This seat holds a 30 g cube camera on a robot, pitched 30 degrees down, and both seat and camera lift off by hand. From the centre of the platform tray's floor, x forward: the tray is 36.4 mm long, 38.8 wide and 7.5 deep, with 6 x 1 mm magnets flush in its floor at (4, ±10.4) and a rib 1.2 x 16 mm, 4 high, at x = −10.4. The tray's front wall has a notch 24 mm wide, down to 1 mm above the floor, and a groove 6 mm wide down the middle of its rear wall leaves 0.7 mm for the seat's own moulding gate. The camera is 34.4 mm wide, 35 high and 34.2 long; the centre of its front belongs at x = 18.8, 16.9 mm up. Its underside has 6 mm magnets 8 and 25 mm behind the front, and between them, at 16.5 mm, a pocket 7 mm wide, 3.5 long and 1 deep. Its front edge is rounded to 0.8 mm. Its housing's moulding gate stands up to 0.5 mm proud of the underside, at the seam with its back, 30.8 mm behind the front and 7.5 mm left of the middle. The lens, with its 19 mm ring, needs an open view, and so do four 3 mm infrared lamps, 10.5 mm to either side of the lens's axis and 10.5 mm above and below it. Children press on the camera with up to 15 N. Yearly need: 2,000.

Pitched nose-down, the camera wants to slide forward, so I let it: its bottom and front rest in a V, and two front lips take the push. Between them the wall drops to 3 mm above the tray's floor, well below the lens and 0.4 mm below the two lower infrared lamps, seen along the camera's axis. At 6 mm it would clear the lens alone: its front edge would cover 2.1 mm of the lamps' 3 mm, about three quarters of each lamp. I've asked the tray's designer to widen the tray's notch from 24 to 26 mm as well: it narrows towards its foot, and at 24 mm its sides hide the outer 0.4 mm of each lamp. Cheeks on both sides keep the camera straight.

A key 6 mm wide and 0.9 mm high enters the camera's pocket. Its steep front stops the camera sliding back, and a camera turned any other way can't seat. Two magnets in the V hold the camera, and two underneath hold the cradle.

The foot measures 36 x 38.3 mm, leaving about 0.2 mm a side in the tray, and a 0.8 mm chamfer leads it in. The underside is cored out, which keeps the PC-ABS moulding mostly 1.3 to 2 mm thick. The hollow also swallows the tray's rib; reversed, the cradle sits on that rib and visibly fails to seat.

The model, in build123d:

```python
"""Cradle. The centre of the tray's floor lies at (-19.6, 0, 99); x points forward, z up."""

import collections
import math
from build123d import *

DRAFT = 1.0
FINE_DRAFT = 0.5
WALL = 2.0
ROOT_R = WALL / 4
GATE_W, GATE_RELIEF_W, GATE_ROOM = 4.0, 6.0, 0.7  # a trimmed gate stands up to 0.5 proud
MAGNET_D, MAGNET_T, MAGNET_POCKET_D = 6.0, 1.0, 6.2
MAGNET_Y = 10.4
LEAD_IN = 0.8
PLATFORM_X = -19.6
PLATFORM_Z = 97.0
CRADLE_Z, CRADLE_L, CRADLE_W, CRADLE_WALL = PLATFORM_Z + WALL, 36.0, 38.3, 1.6
CHEEK_TOP, CHEEK_KNEE_X, CHEEK_FRONT_Z = 120.3, -15.5, 114.0
CRADLE_LIP_Z, CRADLE_NOTCH_W, CRADLE_NOTCH_Z = 111.3, 26.4, 102.0
SEAT_MAGNET_X = -15.6
CRADLE_SEAT_R = 0.7
CAMERA_AT, CAMERA_TILT = (-0.8, 0, 115.9), 30
CAM_H = 35.0
CAM_L = 34.2
CAM_BACK_L = 3.4
CAM_SEAM = CAM_BACK_L - CAM_L
CAM_MAGNETS_Z = (-25.0, -8.0)
CAM_KEY_Z = -16.5
CAM_KEY = (6.0, 3.0, 0.9)
CAM_GATE_X = 7.5  # the housing's gate, on its bottom at the seam
BASE = (Align.CENTER, Align.CENTER, Align.MIN)
CUT = Mode.SUBTRACT
CAMERA = Plane(CAMERA_AT, x_dir=(0, 1, 0), z_dir=(math.cos(math.radians(CAMERA_TILT)), 0, -math.sin(math.radians(CAMERA_TILT)))).location


def lean(height, angle=DRAFT):
    """How far a drafted wall leans over a height."""
    return abs(height) * math.tan(math.radians(angle))


def prism(outline, z0, z1, taper=DRAFT, mode=Mode.ADD):
    """Extrudes an outline from z0 to z1; it narrows on the way by its draft."""
    faces = [face if face.normal_at().Z > 0 else -face for face in outline.faces()]
    solid = extrude(Sketch(faces), amount=abs(z1 - z0), taper=taper, mode=Mode.PRIVATE)
    add((solid if z1 > z0 else solid.mirror(Plane.XY)).moved(Pos(0, 0, z0)), mode=mode)


def pegs(places, d, z0, z1, taper=FINE_DRAFT, mode=Mode.ADD):
    """Round bosses or holes, d across at z0, that narrow towards z1."""
    with Locations(*[Location((x, y, z0), (0 if z1 > z0 else 180, 0, 0)) for x, y in places]):
        if taper:
            Cone(d / 2, d / 2 - lean(z1 - z0, taper), abs(z1 - z0), align=BASE, mode=mode)
        else:
            Cylinder(d / 2, abs(z1 - z0), align=BASE, mode=mode)


def holes(places, d, z0, z1):
    pegs(places, d, z0, z1, 0, CUT)


def pads(places, length, width, radius=0.0):
    """Rectangles with round corners."""
    with BuildSketch() as outline:
        with Locations(*places):
            RectangleRounded(length, width, radius) if radius else Rectangle(length, width)
    return outline.sketch


def polygon(corners, plane=Plane.XY, inset=0.0):
    """A closed outline through corners (u, v) or (u, v, radius)."""
    with BuildSketch(plane) as outline:
        with BuildLine():
            Polyline(*[c[:2] for c in corners], close=True)
        make_face()
        for u, v, radius in (c for c in corners if len(c) == 3):
            fillet(outline.vertices().sort_by_distance((u, v, 0))[0], radius)
        if inset:
            offset(amount=-inset, kind=Kind.INTERSECTION)
    return outline.sketch


def both_sides(corners):
    """Completes a half outline by its mirror image in u."""
    return [*corners, *[(-c[0], *c[1:]) for c in reversed(corners)]]


def finger_notch(width, z, top, x0, x1):
    """A notch with sloping sides and round corners through a front wall."""
    half = [(width / 2 - 0.8, z, 2), (width / 2, top + 0.01, 1.2), (width / 2 + 2, top + 0.3), (width / 2 + 2, top + 1)]
    extrude(polygon(both_sides(half), Plane.YZ.offset(x0)), amount=x1 - x0, dir=(1, 0, 0), mode=CUT)


def corners_of(room):
    """The sharp outer edges of a room, which become inside corners of the piece that it is cut from."""
    sides = collections.defaultdict(list)
    for face in room.faces():
        for edge in face.edges():
            sides[edge].append(face.normal_at(edge @ 0.5))
    sharp = [(edge, pair[0] - pair[-1]) for edge, pair in sides.items() if pair[0].get_angle(pair[-1]) > 30]
    return ShapeList(edge for edge, across in sharp if not room.is_inside(edge @ 0.5 + 0.05 * across))


def seat_magnets():
    return [(SEAT_MAGNET_X, s * MAGNET_Y) for s in (-1, 1)]


def camera_half_height(z, inset=0.0):
    return CAM_H / 2 - inset - lean(z - CAM_SEAM, FINE_DRAFT)


def camera_seat(sunk=0.0):
    """All that lies above the V in which the camera's bottom and front rest."""
    far = -2 * CAM_L
    v = [(sunk, -camera_half_height(0) - sunk), (far, -CAM_H / 2 - lean(far - CAM_SEAM, FINE_DRAFT) - sunk), (far, CAM_H), (sunk, CAM_H)]
    with BuildPart() as seat:
        extrude(polygon(v, Plane.ZY), amount=CRADLE_W, both=True)
    return seat.part.moved(CAMERA)


def under_camera(z, below=0.0):
    """On the camera's bottom wall, with z into the camera and y to its back; 'below' is the distance from its outside."""
    return CAMERA * Location((0, -camera_half_height(z) - below, z)) * Rot(-90 - FINE_DRAFT, 0, 0)


rear, front = PLATFORM_X - CRADLE_L / 2, PLATFORM_X + CRADLE_L / 2
between = CRADLE_W - 2 * CRADLE_WALL
with BuildPart() as seat:
    prism(pads([(PLATFORM_X, 0)], CRADLE_L + 10, between + 0.2), CHEEK_TOP + 1, CRADLE_Z, FINE_DRAFT)
    add(camera_seat(), mode=Mode.INTERSECT)
    # The front wall stays as two lips.
    with BuildPart():
        prism(pads([(PLATFORM_X, 0)], CRADLE_L + 10, between + 0.2), CHEEK_TOP + 1, CRADLE_Z, FINE_DRAFT)
        prism(pads([(front, 0)], 16, CRADLE_W), CRADLE_LIP_Z, CHEEK_TOP + 1, 0, Mode.INTERSECT)
    fillet([e for e in corners_of(seat.part) if e.center().Z < CHEEK_TOP and rear < e.center().X < front - 1], CRADLE_SEAT_R)
with BuildPart() as hollow:
    # Cored from below, behind and ahead of the V, with two bosses for the magnets
    prism(pads([(PLATFORM_X, 0)], CRADLE_L - 2 * CRADLE_WALL, between), CRADLE_Z - WALL, CHEEK_TOP, FINE_DRAFT)
    add(camera_seat(WALL), mode=CUT)
    prism(pads([(front, 0)], 16, CRADLE_NOTCH_W + 2 * CRADLE_WALL), CHEEK_TOP, CRADLE_NOTCH_Z - CRADLE_WALL, FINE_DRAFT, CUT)
    v = under_camera(0).position.X
    fillet([e for e in corners_of(hollow.part) if e.center().Z > CRADLE_Z and e.center().X < v], CRADLE_WALL / 2)
    fillet([e for e in corners_of(hollow.part) if e.center().Z > CRADLE_Z and e.center().X > v], CRADLE_WALL / 4)
    with BuildPart(mode=CUT):
        pegs(seat_magnets(), MAGNET_D + 2.8, CHEEK_TOP, CRADLE_Z)
        pegs(seat_magnets(), MAGNET_D - 1.6, CRADLE_Z, CHEEK_TOP, mode=CUT)
with BuildPart() as cradle:
    prism(pads([(PLATFORM_X, 0)], CRADLE_L, CRADLE_W, 1.0), CRADLE_Z, CHEEK_TOP + 1, FINE_DRAFT)
    chamfer(cradle.edges().group_by(Axis.Z)[0], LEAD_IN)
    cheek = [(rear, CRADLE_Z), (rear + 0.3, CHEEK_TOP, 2.5), (CHEEK_KNEE_X, CHEEK_TOP, 4), (front + 0.1, CHEEK_FRONT_Z, 1.2), (front + 0.1, CRADLE_Z)]
    extrude(polygon(cheek, Plane.XZ), amount=CRADLE_W, both=True, mode=Mode.INTERSECT)
    add(seat.part, mode=CUT)
    add(hollow.part, mode=CUT)
    # The front wall is lowered between the lips, under the lens and the lower infrared lamps.
    finger_notch(CRADLE_NOTCH_W, CRADLE_NOTCH_Z, CRADLE_LIP_Z, front - 8, front + 1)
    holes(seat_magnets(), MAGNET_POCKET_D, CRADLE_Z, CRADLE_Z + MAGNET_T)
    with BuildPart(mode=CUT):
        pegs([(under_camera(z, MAGNET_T / 2).position.X, 0) for z in CAM_MAGNETS_Z], MAGNET_POCKET_D, CRADLE_Z, CHEEK_TOP, 0)
        add(camera_seat(MAGNET_T), mode=Mode.INTERSECT)
    # A shallow pocket at the seat's rear edge clears the camera housing's gate
    with BuildPart(mode=CUT):
        prism(pads([(under_camera(CAM_SEAM).position.X, CAM_GATE_X)], GATE_W, GATE_RELIEF_W, ROOT_R), CHEEK_TOP, CRADLE_Z, FINE_DRAFT)
        add(camera_seat(GATE_ROOM), mode=Mode.INTERSECT)
    # A key with an upright front enters the camera's bottom: the camera can't slide back, nor seat any other way up
    width, length, height = CAM_KEY
    with BuildPart(mode=Mode.PRIVATE) as key:
        tooth = [(-length / 2, -0.5), (-length / 2, 0), (lean(height, CAMERA_TILT + DRAFT) - length / 2, height), (length / 2 - 0.3, height), (length / 2, 0), (length / 2, -0.5)]
        extrude(polygon(tooth, Plane.YZ), amount=width / 2, both=True)
    add(key.part.moved(under_camera(CAM_KEY_Z)))

result = cradle.part
```
